Two of these rings end the bellows that seals the rod of a high-vacuum valve: one joins it to the fixed bonnet, the other to the valve plate, which travels 100 mm. On one side the ring meets the last of the bellows' thin 316L diaphragms, Ø48 outside and Ø35 inside; on the other it stands in a recess of Ø48.1, 1.5 mm deep, in a thick 304 stainless part, and a Ø20 rod runs through its middle. Air at 0.1 MPa stands inside and vacuum outside, both joints must be leak-tight metal and bear 120 °C, and with 40 valves a year 80 rings are needed.

The difficulty is the jump from a thin diaphragm to a thick plate: no single weld suits both. The ring is turned from 316L hollow bar, the bellows' own steel, to Ø48 x Ø35 and 8 mm high, and has a different edge at each end.

Toward the bellows, a groove 2 mm wide and 1.5 mm deep leaves a lip 0.3 mm thick. A laser can melt this lip together with the diaphragm. Without the groove, the ring's 6.5 mm wall would draw the heat away. The lip's edge stays sharp, because the seam runs along it.

The other end is solid, thick enough for an arc weld to the bonnet or plate. It drops into the recess with 0.05 mm of play all round, which centres the bellows. The arc then runs about 6 mm from the thin lip. The Ø35 bore continues that of the bellows and leaves 7.5 mm round the rod.

The part in CadQuery (millimetres):

```python
"""Bellows ring. Its lip is thin enough to be laser-welded to the bellows' last diaphragm, its foot thick enough for an arc."""

import cadquery as cq

BELLOWS_D = 48
BELLOWS_BORE = 35
END_RING_H, WELD_LIP, LIP_NECK, LIP_RELIEF = 8, 0.3, 45, 2

lip = END_RING_H - WELD_LIP
relief = (
    cq.Workplane("XY", origin=(0, 0, lip - LIP_RELIEF))
    .circle(BELLOWS_D / 2 + 1)
    .circle(LIP_NECK / 2)
    .extrude(LIP_RELIEF)
)

result = (
    cq.Workplane("XY")
    .circle(BELLOWS_D / 2)
    .circle(BELLOWS_BORE / 2)
    .extrude(END_RING_H)
    .cut(relief)
)
```
